Needed: the moving half of a lift-off hinge, fixed inside a folded sheet-steel tank cover, 400 a year.

Plan positions are from the pivot axis with the cover shut. The cover's side wall is 6.8 mm outboard. About 2.5 mm behind the axis it bends 48° inboard, and runs on for 51 mm. The piece rests on an 11 mm collar and turns on a 7.7 mm pin. A second such pin stands still, 19.7 mm inboard and 13.8 mm rearward, and must stop the cover at 95° open; the cover's free side swings rearward. When shut, a latch sets the position, not this pin.

From 15 mm in front of the axis, a panel's opening leaves room only inboard of it. At the upper hinge a screw crosses 29 mm in front of the axis, from outboard to 11 mm inboard. It passes 4.5 mm above the collar, and keeps the shut cover from being lifted.

The cover weighs about 25 N. A push on its open edge puts 330 N on the stop pin.

Hinge and stop can share one flat plate. A hole of 8 mm takes the pivot, and an arc-shaped slot of the same width, 24 mm from it, runs over the fixed pin. At 95° the slot's end meets the pin. At the shut end the slot runs 2° further, so the latch decides.

I laser-cut it from 3 mm DC01. That leaves 1.5 mm under the screw, too little to lift the cover off its pins. The plate is welded into the cover and coated with it.

Its outer edge follows the side wall and then the slanted wall for 42 mm, which gives the weld two directions. Round the slot it is a sector of 33 mm radius, inside the panel's opening, with 5 mm of metal outside the slot. Only in the notch by the slot's shut end, where the sector meets the welded part, is this down to 1.9 mm. On the stop, 330 N bears with 330/(7.7 × 3) = 14 MPa. The metal past the slot's open end is 5.1 mm wide at its narrowest. Taken as that wide down to the slot's inner edge, 4 mm from the load, it bends with 330 × 4/(3 × 5.1²/6) = 101 MPa even if the band outside the slot carries nothing; DC01 yields at 140 MPa or more.

The model, in FreeCAD:

```python
"""Hinge gusset. Welded in the cover's corner. The end of its slot meets the stop pin when the cover is open."""

import math
import FreeCAD as App
import Part
from FreeCAD import Vector

SKIN = 1.2
PIVOT_D = 8
PIVOT_PLAY = 0.3
COVER_X = 204
COVER_BACK_X = 166
COVER_Y = (204, 218, 252)
COVER_PIVOT = (196, 215)
COVER_OPEN = 95
GUSSET_T = 3
STOP_PIN_R = 24
STOP_PIN_ANGLE = 145
UP = Vector(0, 0, 1)


def polar(radius, angle):
    """Point at a radius and an angle in degrees from +x, counterclockwise from above."""
    return Vector(radius * math.cos(math.radians(angle)), radius * math.sin(math.radians(angle)), 0)


def slot_arc(radius, start, end, width):
    """Face of a round-ended slot along an arc about the origin."""
    r, middle = width / 2, (start + end) / 2
    inner, outer = radius - r, radius + r
    return Part.Face(Part.Wire([
        Part.Arc(polar(outer, start), polar(outer, middle), polar(outer, end)).toShape(),
        Part.Arc(polar(outer, end), polar(radius, end) + polar(r, end + 90), polar(inner, end)).toShape(),
        Part.Arc(polar(inner, end), polar(inner, middle), polar(inner, start)).toShape(),
        Part.Arc(polar(inner, start), polar(radius, start) + polar(r, start - 90), polar(outer, start)).toShape(),
    ]))


side = Vector(COVER_X - COVER_PIVOT[0] - SKIN, 0, 0)
way = Vector(COVER_BACK_X - COVER_X, COVER_Y[2] - COVER_Y[1], 0)
way.normalize()
knee = side + Vector(0, COVER_Y[1] - COVER_PIVOT[1] - SKIN * math.tan(way.getAngle(Vector(0, 1, 0)) / 2), 0)
tip, play = knee + way * 42, math.degrees(PIVOT_PLAY / 2 / STOP_PIN_R)

sector = Part.makeCylinder(STOP_PIN_R + 9, GUSSET_T, Vector(0, 0, 0), UP, COVER_OPEN + 22)
sector.rotate(Vector(0, 0, 0), UP, STOP_PIN_ANGLE)

points = [side + Vector(0, -9, 0), knee - Vector(0, 1, 0), knee + way, tip, tip + Vector(0, -14, 0), Vector(-8, -9, 0)]
plate = Part.Face(Part.makePolygon(points + points[:1])).extrude(UP * GUSSET_T)
gusset = sector.fuse(plate).removeSplitter()

pivot_hole = Part.makeCylinder(PIVOT_D / 2, GUSSET_T)
slot = slot_arc(STOP_PIN_R, STOP_PIN_ANGLE - 2, STOP_PIN_ANGLE + COVER_OPEN - play, PIVOT_D).extrude(UP * GUSSET_T)
gusset = gusset.cut(pivot_hole).cut(slot)

result = gusset
Part.show(result)
```
